On a wrist joint's motor shaft, 17 mm across, a brake disc is clamped by a wave spring. The spring needs a seat that hands its 80 N on to the bearing behind it. That seat is your part; we need 9,000 a year.

Measure from the bearing's outer face. The spring lies at 7.2 mm and is 17.4 to 23 mm across. The bearing's inner ring is 19.9 mm across at its edge; its seal and outer ring must not be touched. Up to 1.5 mm the shaft passes through a housing hole 23 mm across. A boss beside the shaft starts 13.5 mm from the axis. The shaft runs at 3,030 rpm, and in a shock the spring can creep round on its seat. The part slides on by hand.

The spring is wider than the bearing ring that must carry it, so the part is a sleeve with a flange.

The sleeve is 19.6 mm across and stands on the inner ring alone, clear of the seal. It also passes the 23 mm housing hole with 1.7 mm all round. Its wall is 1.25 mm; 80 N on that end, less its chamfer, is about 1.4 MPa. The flange is 24 mm across, which supports the whole spring and stays 1.5 mm from the boss. It is 2 mm thick and ends at 7.2 mm.

The bore is 17.1 mm, loose enough to slide on by hand. A 0.3 mm chamfer at the bearing's end leads it onto the shaft.

Phosphor bronze is chosen for the creeping spring: steel on steel could gall there. The collar is turned from bronze tube, which leaves little to bore out.

CAD program (CadQuery, mm):

```python
"""Small brake collar. The bearing's outer face is at z = 8, and +z points from there toward the spring."""

import cadquery as cq

STAR_LIFT = 7.7


class Small:
    """The three wrists: gear size 14."""
    back_z = 9.5
    lip_t = 1.5
    journal = 8.5
    shaft_r = 9.5
    wave_fitted = 2
    # levels along a module's axis
    star_z = back_z + STAR_LIFT
    collar_z = star_z - wave_fitted


def brake_collar_outline(s):
    low, bore, flange = s.back_z - s.lip_t, s.journal + 0.05, s.journal + 3.5
    chamfer = 0.3
    return [
        (bore, low + chamfer),
        (bore + chamfer, low),
        (s.shaft_r + 0.3, low),
        (s.shaft_r + 0.3, s.collar_z - 2),
        (flange - chamfer, s.collar_z - 2),
        (flange, s.collar_z - 2 + chamfer),
        (flange, s.collar_z),
        (bore, s.collar_z),
    ]


s = Small

result = (
    cq.Workplane("XZ")
    .polyline(brake_collar_outline(s))
    .close()
    .revolve(360, (0, 0, 0), (0, 1, 0))
)
```
